- The running surface of a trolley wheel, inside a crane's enclosed steel track.
- Datum: the wheel's centre, midway through its bearing.
- Bearing: 42 mm outside, 13 wide, edges rounded to 1 mm, sealed on both faces. The tyre must never work off its outer ring.
- Track flange: 24.7 mm below the centre, falling 2° toward the slot.
- Side room: the hanger plate is 9.5 mm from the centre on the slot side, the track's wall 13.2 mm on the other.
- Load: 780 N, at up to walking pace; it should roll easily and quietly by hand.
- Some grinding dust gets in.
- 3,200 a year.

Moulding PA6 straight round the bearing makes wheel and tyre one piece, with no press fit to loosen. The tyre is 17 mm wide on a 13 mm bearing, so a 2 mm lip forms on each side. The lips reach in to about 39.5 mm in diameter, lock the outer ring endways and stay off the seals.

The tread is 50 mm in diameter at the slot side and narrows by 2° toward the wall. It therefore lies flat on the sloping flange, and the same slope is the draft that frees it from the mould. The wall over the bearing is 3.5 to 4 mm, even enough to cool without sink marks.

On the slot side 1 mm remains to the hanger plate. Tread edges are rounded to 1 mm. Flattening under a load left standing is still to be tested.

CAD program (FreeCAD, mm):

```python
"""Tyre. Moulded round the bearing's outer ring; the tread narrows toward +z, the track's wall."""

import math
import FreeCAD as App
import Part
from FreeCAD import Vector

SLOPE = 2
FALL = math.tan(math.radians(SLOPE))
WHEEL_D = 50
TYRE_W = 17
TYRE_R = 1
TYRE_LIP_D = 39
WHEEL_BEARING_D = 42
WHEEL_BEARING_W = 13
WHEEL_BEARING_R = 1


def wheel_bearing():
    """The outside of the bearing, solid."""
    bearing = Part.makeCylinder(WHEEL_BEARING_D / 2, WHEEL_BEARING_W)
    rims = [e for e in bearing.Edges if isinstance(e.Curve, Part.Circle)]
    return bearing.makeFillet(WHEEL_BEARING_R, rims)


tyre = Part.makeCone(WHEEL_D / 2, WHEEL_D / 2 - TYRE_W * FALL, TYRE_W, Vector(0, 0, -TYRE_W / 2))
rims = [e for e in tyre.Edges if isinstance(e.Curve, Part.Circle)]
tyre = tyre.makeFillet(TYRE_R, rims)
for side in (1, -1):
    lip = Part.makeCone(TYRE_LIP_D / 2, TYRE_LIP_D / 2 + TYRE_W / 2 * FALL, TYRE_W / 2,
                        Vector(0, 0, 0), Vector(0, 0, side))
    tyre = tyre.cut(lip)
tyre = tyre.cut(wheel_bearing().translated(Vector(0, 0, -WHEEL_BEARING_W / 2)))

result = tyre
Part.show(result)
```
